Inside each rubber track of a planting robot, sprung rollers press the lower run to the ground. Design the roller body; hub and bearings exist.

The belt is 130 mm wide. A row of guide lugs, 22 mm wide and 18 mm high, runs along the middle of its inner face. On each side of them is a row of drive holes, 13 mm wide and centred 22.2 mm from the belt's middle; the holes of both rows lie abreast. The roller's axis is 60 mm from that face.

The hub is aluminium, with a 53.95 mm spigot. Its flange and the cap opposite are both 75 mm across and clamp the body between them over a width of 50 mm, by four M4 screws on a 65 mm circle.

The belt runs at up to 1.28 m/s. At worst one roller carries 1.4 kN. It works in mud, grit and water, without grease, down to -20 °C. 80 a year.

PA6 runs on wet rubber without rusting, and takes knocks from stones. At 80 a year a mould wouldn't pay, so it is turned from bar.

The axis height gives a diameter of 120 mm. A central groove 26 mm wide and 22 mm deep straddles the lugs, with 2 mm of play each side and 4 mm over their tips, so the lugs guide the belt but carry no load. The treads on both sides make the body 96 mm wide. They share 1.4 kN over about 64 mm, or 22 N/mm. Where a pair of drive holes passes under them, 38 mm is left, and the load rises to as much as 37 N/mm. Their outer edges have a 3 mm chamfer.

Towards the hub the body is dished to the 50 mm that the flanges clamp. The dish is 80 mm wide at its foot, 2.5 mm clear of the flanges, and opens to 90 mm so that mud can fall out.

The 4.5 mm screw holes lie midway between the 54 mm bore and the groove's root, with 3.25 mm of nylon on either side.

The part in build123d (millimetres):

```python
"""Roller."""

import math
from functools import cache
from build123d import *

lead = 0.5  # chamfer on bores, spigots and shaft ends
clear = {2.5: 2.9, 3: 3.4, 4: 4.5, 5: 5.5, 6: 6.6, 8: 9, 10: 11, 12: 13}
roller_r = 60
roller_dish = 90
wheel_w, wheel_web, wheel_groove, wheel_groove_h = 96, 50, 26, 22
nave_d = 54
nave_circle = 65
X, Y, Z = Vector(1, 0, 0), Vector(0, 1, 0), Vector(0, 0, 1)
DOWN = (Align.CENTER, Align.CENTER, Align.MAX)
CUT = Mode.SUBTRACT


def sin(degrees):
    return math.sin(math.radians(degrees))


def cos(degrees):
    return math.cos(math.radians(degrees))


def spot(x, y, z, out=Z, along=None):
    """A place on a face: its z looks out of the face."""
    return Plane((x, y, z), x_dir=along or (X if abs(out.X) < 0.5 else Y - out * out.Y), z_dir=out).location


def circle_of(d, z, angles, out=Z):
    return [spot(d / 2 * cos(a), d / 2 * sin(a), z, out) for a in angles]


def turned(*profile, mode=Mode.ADD, at=Location()):
    """Revolves corners (diameter, z) about z; a third number chamfers that corner."""
    points = []
    for before, here, after in zip(profile[-1:] + profile[:-1], profile, profile[1:] + profile[:1]):
        a, b, c = (Vector(p[0] / 2, p[1]) for p in (before, here, after))
        points += [b + (p - b).normalized() * here[2] for p in (a, c)] if len(here) > 2 else [b]
    face = Face(Wire.make_polygon([(p.X, 0, p.Y) for p in points]))
    revolve(at * face, Axis.Z.located(at), mode=mode)


def holes(spots, d, depth):
    with Locations(*[s * Pos(0, 0, 1) for s in spots]):
        Cylinder(d / 2, depth + 1, align=DOWN, mode=CUT)


axle_angles = range(45, 360, 90)


@cache
def make_wheel(r, dish):
    w, web, groove, root = wheel_w / 2, wheel_web / 2, wheel_groove / 2, 2 * (r - wheel_groove_h)
    half = [(root, groove), (2 * r, groove), (2 * r, w, 3), (dish, w, 1), (dish - 10, web), (nave_d, web, lead)]
    with BuildPart() as part:
        turned(*half, *[(p[0], -p[1], *p[2:]) for p in half[::-1]])
        holes(circle_of(nave_circle, web, axle_angles), clear[4], wheel_web + 1)
    return part.part


result = make_wheel(roller_r, roller_dish)
```
